The glass power cylinder of a small Stirling engine has to stand upright and airtight on a 1 mm stainless plate, with an open way for air to the chamber below; this piece joins the two. The plate has a 13 mm hole, and nothing may project below its underside. The glass is 16.5 mm outside and 14 mm inside, and stands on a 0.5 mm rubber washer of 16.5 × 10 mm. Squeezing the glass would bind its piston, which comes down to 3.5 mm above the plate. Beside it, a bracket's foot is hollowed to a 10 mm radius about the same axis. The joint sees up to 0.2 bar and damp warmth. Make 30,000 a year.

Since the glass can't be clamped, I give it a loose socket and let adhesive hold and seal it. The socket is 16.7 mm, which leaves 0.1 mm all round for silicone, and it surrounds the glass for 2.7 mm of its height.

What squares the cylinder is the socket's floor, 0.6 mm above the plate, under the washer. I turn the piece from 6061 aluminium and cut socket, port, foot and spigot in one chucking, so the floor is true to the foot.

Below, a 12.9 mm spigot, 1 mm long, centres it in the plate and ends flush. A foot of 19.4 mm widens the glued face and still clears the bracket by 0.3 mm. Above the foot the wall narrows to 18.4 mm, 0.85 mm thick, with a rounded top edge. The 10 mm port matches the washer's hole.

CAD program (FreeCAD, mm):

```python
"""Cylinder seat."""

import FreeCAD as App
import Part
from FreeCAD import Vector

COLD_T = 1
SEAT_D, SEAT_H, SEAT_ROUND = 18.4, 3.8, 0.6
SEAT_BORE = 16.7                            # room for silicone adhesive
SEAT_FOOT_D, SEAT_FOOT_H = 19.4, 0.6
SEAT_FLOOR, SPIGOT_D, PORT_D = 0.6, 13, 10
GLUE_GAP = 0.1


def turned(profile):
    """A half section of (r, z) corners, revolved about z."""
    points = [Vector(r, 0, z) for r, z in profile]
    face = Part.Face(Part.makePolygon(points + points[:1]))
    return face.revolve(Vector(0, 0, 0), Vector(0, 0, 1), 360)


spigot, foot, wall = (SPIGOT_D - GLUE_GAP) / 2, SEAT_FOOT_D / 2, SEAT_D / 2
seat = turned([(PORT_D / 2, -COLD_T), (spigot, -COLD_T), (spigot, 0), (foot, 0), (foot, SEAT_FOOT_H),
               (wall, SEAT_FOOT_H + foot - wall), (wall, SEAT_H),
               (SEAT_BORE / 2, SEAT_H), (SEAT_BORE / 2, SEAT_FLOOR), (PORT_D / 2, SEAT_FLOOR)])
rim = [e for e in seat.Edges if e.BoundBox.ZMin > SEAT_H - 0.01]
seat = seat.makeFillet(SEAT_ROUND, [max(rim, key=lambda e: e.Curve.Radius)])

result = seat
Part.show(result)
```
